- Anchors the moving end of the wide cable chain that feeds a pallet inverter's tilting cradle.
- It is carried by a 100 mm square arm. Distances count outward from the arm's open end, and backward from its centreline.
- The chain's end link is 130 mm wide and 80 mm long, with its middle 75 mm outward. Its floor must be level with the arm's underside.
- The link has two 9 mm holes, 30 mm apart across its width, 15 mm behind the centreline. They are reached from above, through the open link.
- A 4 mm cap closes the arm's end.
- Chain and cables pull with up to 300 N, in changing directions as the cradle turns through 180°.
- Room below and outward is free.
- 12 a year.

The link's floor has to be level with the arm's underside, so a flat plate welded under the arm gives the right height without packing. It is S355, 240 x 90 x 10 mm, laser cut.

Of the 240 mm, 100 lap under the arm for welding and 140 stick out, just to the chain's far side. The width runs from the arm's front face to 25 mm behind the link's holes.

At 300 N and 75 mm from the arm's end, the moment is 22.5 N m, or 15 MPa on a section of 90 x 10 mm. The thickness is there for the thread: two M8 holes are tapped straight into the plate, so the chain is screwed down from above and no nut has to be held underneath.

The model, in FreeCAD:

```python
"""Chain shelf. The origin lies in the middle of its underside, with z up to the arm.

x points inward along the arm, whose open end is at x = 20; y points backward, and the arm's centreline is at y = 5.
"""

import FreeCAD as App
import Part
from FreeCAD import Vector

SIDES = (-1, 1)
CABLE_ARM, CABLE_ARM_Y, CABLE_ARM_X = (100, 100, 4), 65, 1690
CHAIN_SHELF_T, CHAIN_START_Y = 10, 40
BIG_CHAIN, BIG_CHAIN_X = (130, 70, 80), -1765
CHAIN_BOLTS = 30
SHELF_FRONT, BIG_CHAIN_HEAD_Y = CABLE_ARM_Y - CABLE_ARM[0] / 2, CHAIN_START_Y + BIG_CHAIN[2] / 2
CHAIN_SHELF = (100 - CABLE_ARM_X - BIG_CHAIN_X + BIG_CHAIN[0] / 2, BIG_CHAIN_HEAD_Y + 25 - SHELF_FRONT, CHAIN_SHELF_T)
CHAIN_SHELF_AT = (BIG_CHAIN_X + (CHAIN_SHELF[0] - BIG_CHAIN[0]) / 2, SHELF_FRONT + CHAIN_SHELF[1] / 2)
size = CHAIN_SHELF
holes = [(8, [(BIG_CHAIN_X - CHAIN_SHELF_AT[0] + s * CHAIN_BOLTS / 2, BIG_CHAIN_HEAD_Y - CHAIN_SHELF_AT[1]) for s in SIDES])]
corner = 3

length, width, thickness = size
part = Part.makeBox(length, width, thickness, Vector(-length / 2, -width / 2, 0))
part = part.makeFillet(corner, [e for e in part.Edges if e.BoundBox.ZLength > thickness / 2])
for d, points in holes:
    for x, y in points:
        part = part.cut(Part.makeCylinder(d / 2, thickness + 2, Vector(x, y, -1)))

result = part
Part.show(result)
```
